A code reader has to ride beside a stacker's forks, out past the end of the carriage beam. Design its housing. Datum: the middle of the beam's end at its front edge. The beam's end is steel, 60 mm deep and 140 mm high. The reader looks forward, with its lens axis 159 mm out and at mid-height. Its body is 42 mm deep, 50 wide and 76 high, its lens barrel is 32 mm in diameter, and it has two M4 threads in its front, 30 mm above and below the axis. A 5 mm lead comes from above, 29 mm out and 30 mm back, through a grommet for a 16 mm hole. Nothing may stand further out than 260 mm. Fitters reach it from the rear, through a lid held by two M3 screws in the outer end, 50 mm back, at 50 mm below and 45 mm above mid-height. It may be bumped. 200 a year.

The housing hangs out over 200 mm from one end and may be bumped, so it carries on the beam's own section, 60 × 140 mm, and is welded to it. In 3 mm S235 it is thick enough to weld to heavy plate without burning through, and gives an M3 screw six turns of thread.

It is a tray, bent from one laser-cut blank: front, top, bottom and outer end. The rear stays open for the fitter. It is 227.5 mm long, which leaves 40 mm beyond the reader's body for the fitter's fingers.

A 36 mm hole clears the lens barrel, with 4.5 mm holes above and below for the reader's screws. The grommet's hole is in the top. The end wall stops 2 mm short of the open side, so that it can't hold the lid off its seat.

The model, in OpenSCAD:

```openscad
// Reader box. Carries on the beam to the near side; from the middle of its front edge at the beam.

$fn = 96;

FORK_Y = 385;
FORK_WIDTH = 180;
FORK_DEPTH = 55;
FORK_T = 6;
HEEL_X = 130;
BAR_T = 15;
BAR_Y = FORK_WIDTH / 2 - FORK_T - BAR_T / 2;
BEAM_REAR = 70;
BEAM_TOP = 85;
BEAM_T = 12;
BEAM_HALF = FORK_Y + BAR_Y + BAR_T / 2 + BEAM_T;
READER_END = 710;
READER_T = 3;
LID_T = 1.5;
READER_Y = -640;
READER_GROMMET_Y = -510;
READER_Z = 15;
LID_SCREW_X = BEAM_REAR + 10;
LID_SCREW_Z = [-35, 60];
SMALL_GROMMET = 16;
CLEAR_4 = 4.5;
SIDES = [-1, 1];

length = READER_END - BEAM_HALF - LID_T;
height = BEAM_TOP + FORK_DEPTH;
depth = HEEL_X - BEAM_REAR;
bend = 2.5 * READER_T;
eps = 0.01;

// A hole from the origin along +z, through a wall of thickness t.
module hole(d, t) {
    translate([0, 0, -eps])
        cylinder(d = d, h = t + 2 * eps);
}

// A rectangle between two values on each axis of the sketch.
module rect(u, v, radius = 0) {
    offset(r = radius)
        offset(delta = -radius)
            translate([u[0], v[0]])
                square([u[1] - u[0], v[1] - v[0]]);
}

// A bent U: the outside of its web lies along x at y = 0, its flanges stand toward +y.
module channel_section(web, flange, t, radius) {
    reach = 2 * flange + 4 * radius;
    intersection() {
        difference() {
            rect([-web / 2, web / 2], [0, reach], radius + t);
            rect([-web / 2 + t, web / 2 - t], [t, reach + t], radius);
        }
        rect([-web, web], [-eps, flange]);
    }
}

// A bent L with its outer corner at the origin, and its legs along +x and +y.
module angle_section(first, second, t, radius) {
    reach = 2 * (first + second);
    intersection() {
        difference() {
            rect([0, reach], [0, reach], radius + t);
            rect([t, reach + t], [t, reach + t], radius);
        }
        rect([-eps, first], [-eps, second]);
    }
}

difference() {
    union() {
        rotate([90, -90, 0])
            linear_extrude(length - bend)
                channel_section(height, depth, READER_T, READER_T);
        translate([0, -length, 0])
            rotate([0, 0, 90])
                linear_extrude(height - 2 * bend, center = true)
                    angle_section(length, depth - 2, READER_T, READER_T);
    }

    for (z = LID_SCREW_Z)
        translate([LID_SCREW_X - HEEL_X, -length, z - READER_Z])
            rotate([-90, 0, 0])
                hole(3, READER_T);

    // the reader looks through it
    translate([0, READER_Y + BEAM_HALF, 0])
        rotate([0, -90, 0])
            hole(36, READER_T);

    for (side = SIDES)
        translate([0, READER_Y + BEAM_HALF, side * 30])
            rotate([0, -90, 0])
                hole(CLEAR_4, READER_T);

    translate([-depth / 2, READER_GROMMET_Y + BEAM_HALF, height / 2])
        rotate([180, 0, 0])
            hole(SMALL_GROMMET, READER_T);
}
```
